- One of two opposed jaws that pick up ropes, straps and objects under water. Both are needed for each gripper, 80 a year in all.
- Datum: the drive pin with the gripper shut. This 5 mm pin is shared by both jaws and moves 13.5 mm straight forward to open them.
- Each jaw turns on a fixed 5 mm pin, 26 mm to its own side of the datum. All three pins measure 4.96 mm.
- Both jaws work in the same 10 mm slot of a fork and cross at the drive pin.
- The tips should open to at least 60 mm and reach at least 80 mm ahead of the pins.
- The drive pin pulls each jaw with up to 520 N.
- Sea water and sand. Spares should be interchangeable from side to side.

Two jaws share one slot and one pin, so each must be half thick where they cross. If the step lies at mid-thickness, one shape turned over serves both sides. The jaw is milled from 6061-T6, 9.6 mm thick, and hard anodised against sand. A layer of 0.05 mm grows half outward and so takes 0.05 mm off a bore, more than the pivot pin's 0.04 mm of play. The pivot hole is therefore reamed to 5.05 mm before anodising, and ends at the 5.00 mm of the model. The lever, and the tip beyond 77 mm, are cut to half thickness with 0.1 mm of play.

The drive pin moves straight while the jaw swings. At full stroke it is √(26² + 13.5²) = 29.3 mm from the pivot, 3.3 mm more than when shut. A slot 5.05 mm wide gives it 3.9 mm of travel. On the half-thick lever, 520 N presses with about 22 MPa.

The tips lie 95 mm ahead. The stroke turns each jaw by 27 degrees and opens them to 70 mm. The inner edge is hollowed to hold round things, and a window through the broad part takes weight off the gripper's far end.

The model, in CadQuery:

```python
"""Jaw."""

import cadquery as cq

PIVOT_X = 26
PIN_D = 5
JAW_T = 9.6
JAW_PLAY = 0.2
JAW_OUTLINE = [(-10.5, -6.5, 6), (33, -6.5, 6), (34, 24, 20, 7), (9, 82, 5), (17, 95, 1), (-13, 95, 1), (0.1, 79, 4), (0.1, 72, 0, -4), (2, 16, 5), (2, 6.5, 4), (-10.5, 6.5, 6)]
JAW_WINDOW = [(12, 18, 6), (27, 18, 6, 4), (10, 76, 2.5, -1.5)]
JAW_LAP = [(-20, -12), (15, -12), (15, 12, 5), (-20, 20)]  # half thickness, where the jaws cross
JAW_TIP_LAP, JAW_SLOT = 77, (-3.6, 0.3)


def outline(corners):
    """A face from corners (x, y, radius, bow)."""
    corners = [(*c, 0, 0)[:4] for c in corners]
    path = cq.Workplane("XY").moveTo(*corners[0][:2])
    for a, b in zip(corners, corners[1:] + corners[:1]):
        if a[3]:
            path = path.sagittaArc(b[:2], -a[3])
        else:
            path = path.lineTo(*b[:2])
    face = cq.Face.makeFromWires(path.close().val())
    for x, y, radius, _ in corners:
        if radius:
            corner = min(face.Vertices(), key=lambda v: (v.Center() - cq.Vector(x, y, 0)).Length)
            face = face.fillet2D(radius, [corner])
    return cq.Workplane("XY", obj=face)


def make_jaw():
    """Lies flat, the drive pin at the origin. Lever and tip are half thick, so the second jaw is this one turned over."""
    lap = outline(JAW_LAP).extrude(JAW_T).translate((0, 0, -JAW_PLAY / 2))
    tip_lap = cq.Workplane("XY", origin=(-PIVOT_X, JAW_TIP_LAP, -JAW_PLAY / 2)).box(
        2 * PIVOT_X, JAW_TIP_LAP, JAW_T + JAW_PLAY / 2, centered=False
    )
    return (
        outline(JAW_OUTLINE)
        .extrude(JAW_T / 2, both=True)
        .cut(outline(JAW_WINDOW).extrude(JAW_T / 2, both=True))
        .cut(lap)
        .cut(tip_lap)
        .moveTo(sum(JAW_SLOT) / 2, 0)
        .slot2D(JAW_SLOT[1] - JAW_SLOT[0] + PIN_D + 0.05, PIN_D + 0.05)
        .cutThruAll()
        .moveTo(PIVOT_X, 0)
        .circle(PIN_D / 2)
        .cutThruAll()
    )


result = make_jaw()
```
